Water crosses from a plastic seat to a ceramic disc at three places in a faucet's mixing valve. Those three crossings need sealing, and the same part must press the valve's discs together so that the lever stays where it is left.

- Datum: the seat's face. The disc's underside is 3.0 mm above it.
- Ports at (7.5, 0), (0, 7.5) and (0, −7.5). The largest opening is 6 mm.
- A plate 2.8 mm thick lies on the seat, with a 9.4 mm hole round each port. Slots 2.2 mm wide and 1.3 mm deep in its upper face join the first hole to the other two.
- Drinking water, 5 to 70 °C, 8.6 bar.
- Nothing may be lost or left out when the valve is put together by hand.
- 40,000 valves a year.

One part has to be both seal and spring, which calls for rubber: EPDM of 70 Shore A, suited to hot drinking water.

Each port gets a sleeve 3.7 mm high. The 3.0 mm gap squeezes it by 0.7 mm, or 19%, which seals both ends and loads the discs. The sleeves are 9 mm outside, so they have 0.2 mm of room all round to bulge, and the plate's holes back them against the water. Their 6.4 mm bore stays clear of the 6 mm port.

Three loose sleeves could be forgotten, so two ties, 2 mm wide and 0.8 mm thick, join them. The ties lie in the plate's slots and aren't squeezed.

The part is compression moulded. The mould parts at half height, at the ties, which keeps flash off the sealing faces.

CAD program (FreeCAD, mm):

```python
"""Port seal. Three thin sleeves, 70 Shore A, whose ties keep them in the plate. Drawn at its free height: seat and fixed disc squeeze it by a fifth. The seat's face is at z = 26."""

import math

import FreeCAD as App
import Part
from FreeCAD import Vector

SEAT_Z = 26
PORT_R = 7.5
PORTS = [(PORT_R, 0), (0, PORT_R), (0, -PORT_R)]  # cold, hot, mixed
SEAL_D = 9
SEAL_BORE = 6.4
SEAL_H = 3.7
SEAL_TIE = (2, 0.8)
FIXED_Z = 29

SEAL_Z = (SEAT_Z + FIXED_Z - SEAL_H) / 2
TIE_Z = (SEAT_Z + FIXED_Z) / 2


def ties(width, z0, z1):
    """Bars from the cold port to the other two."""
    bars = []
    for x, y in PORTS[1:]:
        length = math.hypot(x - PORT_R, y)
        angle = math.degrees(math.atan2(y, x - PORT_R))
        bar = Part.makeBox(length, width, z1 - z0, Vector(0, -width / 2, z0))
        bar.rotate(Vector(0, 0, 0), Vector(0, 0, 1), angle)
        bar.translate(Vector(PORT_R, 0, 0))
        bars.append(bar)
    return bars


sleeves = [Part.makeCylinder(SEAL_D / 2, SEAL_H, Vector(x, y, SEAL_Z)) for x, y in PORTS]
bores = [Part.makeCylinder(SEAL_BORE / 2, SEAL_H, Vector(x, y, SEAL_Z)) for x, y in PORTS]

bars = ties(SEAL_TIE[0], TIE_Z, TIE_Z + SEAL_TIE[1])
result = sleeves[0].multiFuse(sleeves[1:] + bars).cut(bores).removeSplitter()
Part.show(result)
```
